Deck under a robot's lid; ties the frame and carries about 3 kg. Datum: body axis, y rearward, mm.
- Frame uprights, M6 from above: (±150, −45), (±150, 66).
- Shell inside: ±191, front −166, back 168; must be centred.
- Door shaft bush, 12 outside: (165, −121.5).
- Cargo liner's rim: 292 wide, back face y −134.
- Cable duct 40 × 16: (0, 136).
- Lid: M4 pillars (±80, 144); 16 mm grommets (±148, −70).
- Cable grommets, 16: (±172, −70).
- Door motor, M4: (106.3, −68.6), (96.6, −59.9); 1.5 N m.
- Latch, M3: 18 × 22 pattern at (−99, −116).
- Camera, M4: (±22, −115).
- Computer, M4: 122 × 60 at (35, 5).
- Board, M3: 80 × 120 at (−98, 5).
- 2,000 yearly.

The units bolt down from above onto one level, so this is a flat plate. 5052 aluminium keeps weight off the top of a tall robot and needs no plating.

The thickness comes from the threads. At 4 mm an M4 screw gets one diameter of thread straight in the plate, which is enough for units of a few hundred grams. That saves eighteen loose nuts and the hands to hold them.

The outline stays about 2 mm inside the shell at the sides and back, and about 1 mm at the corners. Six round lobes of 12 mm radius reach out to 0.3 mm from it, so they centre the shell without a close fit along the whole edge.

At the front a recess 296 mm wide reaches back to y = −133 and clears the liner's rim by 1 mm behind and 2 mm at each side.

Laser cutting gives all holes in one pass. The threads are then tapped in a jig, and the bush's hole is reamed there, because it sets the door's hinge line.

CAD program (CadQuery, mm):

```python
"""Top tray."""

import math
import cadquery as cq

WALL = 3
SHELL = 3.8  # wall of the two body shells, which carry themselves
BOND = 0.1  # glue line round the cable duct
UPPER = ((700, 189, 177, 158, 4), (1020, 199, 166, 180, 6))
CLEAR = {3: 3.4, 3.5: 3.9, 4: 4.5, 4.2: 4.8, 5: 5.5, 6: 6.6}
BOTTOM_T = 6
COVER_T = 4
FLOOR_T = 6
TRAY_T = 4
LOBE_R = 12
TRAY_LOBES = (-37, 25, 55)
POST_L = 170
UPRIGHT_L = 465
PLATE_Z = 83
BOTTOM_TOP = PLATE_Z + BOTTOM_T
COVER_Z = BOTTOM_TOP + POST_L
COVER_TOP = COVER_Z + COVER_T
FLOOR_Z = COVER_TOP + POST_L
FLOOR_TOP = FLOOR_Z + FLOOR_T
TRAY_Z = FLOOR_TOP + UPRIGHT_L
BOARD_HOLES = (120, 80)
DUCT = (40, 16, 520)
LINER_Y = -137
LINER_FLANGE = (292, 472)
PIVOT = (165, -121.5)
DOOR_BUSH = (8, 12, 8, 16, 2)
MOTOR_WEB = 38
ARM_ANGLE = 138
LATCH_AT = (-99, -116)
COMPUTER, COMPUTER_AT = (110, 90, 34), (35, 5)
TOP_PEGS = ((-148, -70), (148, -70))
TOP_POSTS = ((-80, 144), (80, 144))
PEG_HOLE = 16
SIDES = (-1, 1)


def both(*points):
    return [(side * x, y) for x, y in points for side in SIDES]


def grid(along_x, along_y):
    return [(i * along_x / 2, j * along_y / 2) for i in SIDES for j in SIDES]


def plan(place, holes):
    return [(place * cq.Location((x, y, 0))).toTuple()[0][:2] for x, y in holes]


UPRIGHTS = both((150, -45), (150, 66))
CONTROL_BOARD = cq.Location((-98, 5, 0), (0, 0, 90))
COMPUTER_PLACE, COMPUTER_HOLES = cq.Location((*COMPUTER_AT, 0)), grid(COMPUTER[0] + 12, 60)
CAMERA_BRACKET, CAMERA_FOOT = cq.Location((0, -133, 0)), both((22, 18))
MOTOR_BRACKET = cq.Location((*PIVOT, 0), (0, 0, ARM_ANGLE - 90)) * cq.Location((0, MOTOR_WEB, 0))
MOTOR_FOOT = ((0, 41), (0, 54))
LATCH_PLACE, LATCH_HOLES = cq.Location((*LATCH_AT, 0)), grid(18, 22)
TRUNK, DOOR_LEAD = (0, 136), (172, -70)


def outline(row, inset=0.0):
    """The closed curve of a row, moved inward by inset."""
    z, half, front, back, n = row
    deep, points = (front + back) / 2, []
    for k in range(48):
        c, s = math.cos(math.radians(45 + 7.5 * k)), math.sin(math.radians(45 + 7.5 * k))
        r = (abs(c) ** n + abs(s) ** n) ** (-1 / n)
        normal = cq.Vector(
            math.copysign(abs(c) ** (n - 1), c) / half,
            math.copysign(abs(s) ** (n - 1), s) / deep,
            0,
        ).normalized()
        points.append(cq.Vector(half * r * c, deep * r * s + (back - front) / 2, z) - normal * inset)
    edge = cq.Edge.makeSpline(points, periodic=True, parameters=list(range(49)))
    return cq.Wire.assembleEdges([edge])


def shell_lobes(rows, z, thickness, bearings):
    """Lobes on a plate's edge that centre a shell on the frame, with 0.3 of play."""
    body = cq.Solid.makeLoft([outline(row, SHELL + 0.3 + LOBE_R) for row in rows], True)
    centres = []
    for turn in bearings:
        x, y = round(math.cos(math.radians(turn)), 3), round(math.sin(math.radians(turn)), 3)
        ray = cq.Edge.makeLine(cq.Vector(0, 0, z), cq.Vector(400 * x, 400 * y, z))
        hit = ray.intersect(body).Edges()[0].endPoint()
        centres.append((hit.x, hit.y))
    return cq.Workplane("XY").pushPoints(both(*centres)).circle(LOBE_R).extrude(thickness)


def rounded_block(length, width, centre):
    return (
        cq.Workplane("XY")
        .box(length, width, TRAY_T, centered=(True, True, False))
        .edges("|Z")
        .fillet(2)
        .translate((*centre, 0))
    )


# diameter and places; a hole of a thread's diameter is tapped
HOLES = (
    (CLEAR[6], UPRIGHTS),
    (4, TOP_POSTS),
    (PEG_HOLE, [*TOP_PEGS, *both(DOOR_LEAD)]),
    (4, plan(MOTOR_BRACKET, MOTOR_FOOT)),
    (3, plan(LATCH_PLACE, LATCH_HOLES)),
    (4, plan(COMPUTER_PLACE, COMPUTER_HOLES) + plan(CAMERA_BRACKET, CAMERA_FOOT)),
    (3, plan(CONTROL_BOARD, grid(*BOARD_HOLES))),
    (DOOR_BUSH[1], [PIVOT]),
)

tray = (
    cq.Workplane("XY")
    .add(outline((0, 189.5, 163.5, 166, 5.6)))
    .toPending()
    .extrude(TRAY_T)
    .union(shell_lobes(UPPER, TRAY_Z, TRAY_T, TRAY_LOBES))
)
for d, places in HOLES:
    tray = tray.cut(cq.Workplane("XY").pushPoints(places).circle(d / 2).extrude(TRAY_T))

# clears the liner's flange
tray = tray.cut(rounded_block(LINER_FLANGE[0] + 4, 60, (0, LINER_Y + WALL + 1 - 60 / 2)))
tray = tray.cut(rounded_block(DUCT[0] + 2 * BOND, DUCT[1] + 2 * BOND, TRUNK))

result = tray
```
